Ankle adapter for a leg prosthesis: it joins the pylon tube to the foot and sets the foot's angle. Heights are from the centre of the foot's dome.

- Foot: dome of 25 mm radius with a four-sided pyramid, 13 mm square at 23 mm and widening upward at 14 degrees a side to 34 mm, with its corners rounded to 21 mm diameter. The clinic locks it with four M8 × 12 set screws.
- Alignment: at least 6 degrees each way.
- Pylon: 30 × 2 mm tube, lower end at 44.5 mm. It must turn for toe-out, then lock, and come off again.
- A load cell's 36 mm flange lies at 74.5 mm.
- Load: 2,065 N down, 120 N m of bending.
- Indoors, 10 a year.

I start from the tube's end. It stands on a ledge at 44.5 mm, about 160 mm² of metal, so weight puts only 13 MPa there and the clamp need not hold it by friction. The seat above is 30.1 mm and reaches to 72 mm, below the load cell's flange.

A 2 mm slit from 47 mm upward lets a band and lug close on the tube with one M5 screw. Loosened, it lets the tube turn for toe-out. The neck, 35.5 mm outside, sees about 57 MPa in fore-aft bending; the slit is at the side, where that stress is low.

Below, a ring-shaped seat of 25 mm radius sits on the dome. The bore widens behind it to 30 mm, which lets the pyramid tilt 7 degrees. The body bulges to 43 mm there, to give the four inclined M8 screws their thread. Nearly all of it is round, so it is turned from 7075-T6, then milled for lug and slit.

The M8 × 12 screws are too short for the full tilt. With the foot straight, each has about 5 mm of thread in the wall. At 6 degrees the pyramid's face draws back 30.6 × tan 6° = 3.2 mm from one of them and leaves it about 2 mm, too little to hold the foot safely. An M8 × 16 has almost 6 mm there and ends about flush with the surface. At most two of the four faces draw back at once, so I pack two M8 × 16 with each adapter, and a note to the clinic: any screw that sinks more than 2 mm below the surface must be replaced by an M8 × 16 before the leg is worn. The holes are threaded right through the wall and take either length.

The part in OpenSCAD (millimetres):

```openscad
// Tube clamp. A slit collar for the pylon tube above a pyramid receiver.

$fn = 96;
eps = 0.01;

LEAD_IN = 0.4;
DOME_R = 25;
PYRAMID_Z = [23, 34];
PYRAMID_ROOT = 13;
PYRAMID_ANGLE = 14;
// standard pyramid receiver, four M8 set screws
RECEIVER_Z = 19.5;
RECEIVER_SEAT_R = 13.2;
SET_SCREW_Z = 29.5;
// it widens behind the seat, for 7 degrees of alignment each way
RECEIVER_BORE = 30;
RECEIVER_FLARE = [23.5, 27.5];
ADAPTER_Z = [32, 37];
TUBE_D = 30;
TUBE_SEAT_D = 30.1;
CLAMP_BULB = [21.5, 30];
CLAMP_NECK_D = 35.5;
CLAMP_NECK_Z = 45;
CLAMP_BAND_D = 38;
CLAMP_BAND_Z = [59, 72];
CLAMP_FLOOR = 44.5;
CLAMP_LUG_X = [-8, 10];
CLAMP_LUG_Y = -24.5;
CLAMP_LUG_R = 1;
CLAMP_SCREW_Y = -19.5;
CLAMP_SLIT = 2;
CLAMP_SLIT_Z = 47;

// Points of an arc from a (left out) to b, which turns right if r is positive.
function arc(a, b, r, n = 24) =
    let (d = b - a,
         half = norm(d) / 2,
         side = sign(r),
         c = (a + b) / 2 + side * sqrt(r * r - half * half) * [d[1], -d[0]] / norm(d),
         start = atan2(a[1] - c[1], a[0] - c[0]),
         sweep = -side * 2 * asin(half / abs(r)))
    [for (i = [1:n]) i == n ? b : c + abs(r) * [cos(start + sweep * i / n), sin(start + sweep * i / n)]];

function on_dome(radius) = [radius, sqrt(pow(DOME_R, 2) - pow(radius, 2))];

SEAT_EDGE = sqrt(pow(DOME_R, 2) - pow(RECEIVER_Z, 2));
RECEIVER_SEAT = concat(
    [on_dome(RECEIVER_SEAT_R)],
    arc(on_dome(RECEIVER_SEAT_R), [SEAT_EDGE, RECEIVER_Z], DOME_R));
RECEIVER_ROOM = [
    [RECEIVER_BORE / 2, ADAPTER_Z[1]],
    [RECEIVER_BORE / 2, RECEIVER_FLARE[1]],
    [RECEIVER_SEAT_R, RECEIVER_FLARE[0]]];

// Threaded right through: for M8 x 12 screws, or M8 x 16 where the tilted pyramid's face draws back.
module set_screw_holes(back) {
    tip = PYRAMID_ROOT / 2 + (SET_SCREW_Z - PYRAMID_Z[0]) * tan(PYRAMID_ANGLE);
    for (a = [0:90:270])
        rotate([0, 0, a])
            translate([tip, 0, SET_SCREW_Z])
                rotate([0, 90 + PYRAMID_ANGLE, 0])
                    translate([0, 0, 1])
                        cylinder(d = 8, h = back - 1);
}

low = CLAMP_BAND_Z[0];
high = CLAMP_BAND_Z[1];

bulb_foot = [SEAT_EDGE + 1.5, RECEIVER_Z];
bulb_top = CLAMP_BULB + [-2, 7.5];
neck = [CLAMP_NECK_D / 2, CLAMP_NECK_Z];
CLAMP_OUTLINE = concat(
    [bulb_foot],
    arc(bulb_foot, CLAMP_BULB, -15),
    arc(CLAMP_BULB, bulb_top, -15),
    arc(bulb_top, neck, 17),
    [[CLAMP_NECK_D / 2, low + eps]]);
CLAMP_SCREW_Z = (low + high) / 2;

module tube_seat() {
    translate([0, 0, CLAMP_FLOOR])
        cylinder(d = TUBE_SEAT_D, h = high - CLAMP_FLOOR + eps);
    translate([0, 0, high - LEAD_IN])
        cylinder(r1 = TUBE_SEAT_D / 2, r2 = TUBE_SEAT_D / 2 + LEAD_IN + eps, h = LEAD_IN + eps);
}

module clamp_screw_hole() {
    near = CLAMP_LUG_X[0];
    far = CLAMP_LUG_X[1];
    translate([0, CLAMP_SCREW_Y, CLAMP_SCREW_Z]) {
        // room for the screw head
        translate([near - 8, 0, 0]) rotate([0, 90, 0]) cylinder(d = 9.5, h = 8);
        // clearance up to the slit
        translate([near - eps, 0, 0]) rotate([0, 90, 0]) cylinder(d = 5.5, h = -near + eps);
        // M5 thread beyond it
        rotate([0, 90, 0]) cylinder(d = 5, h = far + CLAMP_SLIT / 2);
    }
}

module body() {
    rotate_extrude()
        polygon(concat(
            [[RECEIVER_SEAT_R, low + eps], [RECEIVER_SEAT_R, ADAPTER_Z[1]]],
            RECEIVER_ROOM, RECEIVER_SEAT, CLAMP_OUTLINE));
}

module band() {
    translate([0, 0, low])
        linear_extrude(high - low) {
            circle(d = CLAMP_BAND_D);
            hull() {
                for (x = [CLAMP_LUG_X[0] + CLAMP_LUG_R, CLAMP_LUG_X[1] - CLAMP_LUG_R])
                    translate([x, CLAMP_LUG_Y + CLAMP_LUG_R]) circle(CLAMP_LUG_R);
                translate([CLAMP_LUG_X[0], -1]) square([CLAMP_LUG_X[1] - CLAMP_LUG_X[0], 1]);
            }
        }
}

module slit() {
    rotate([90, 0, 0])
        linear_extrude(TUBE_D)
            hull() {
                translate([0, CLAMP_SLIT_Z + CLAMP_SLIT / 2]) circle(d = CLAMP_SLIT);
                translate([-CLAMP_SLIT / 2, high]) square([CLAMP_SLIT, 1]);
            }
}

difference() {
    union() {
        body();
        band();
    }
    slit();
    tube_seat();
    clamp_screw_hole();
    set_screw_holes(15);
}
```
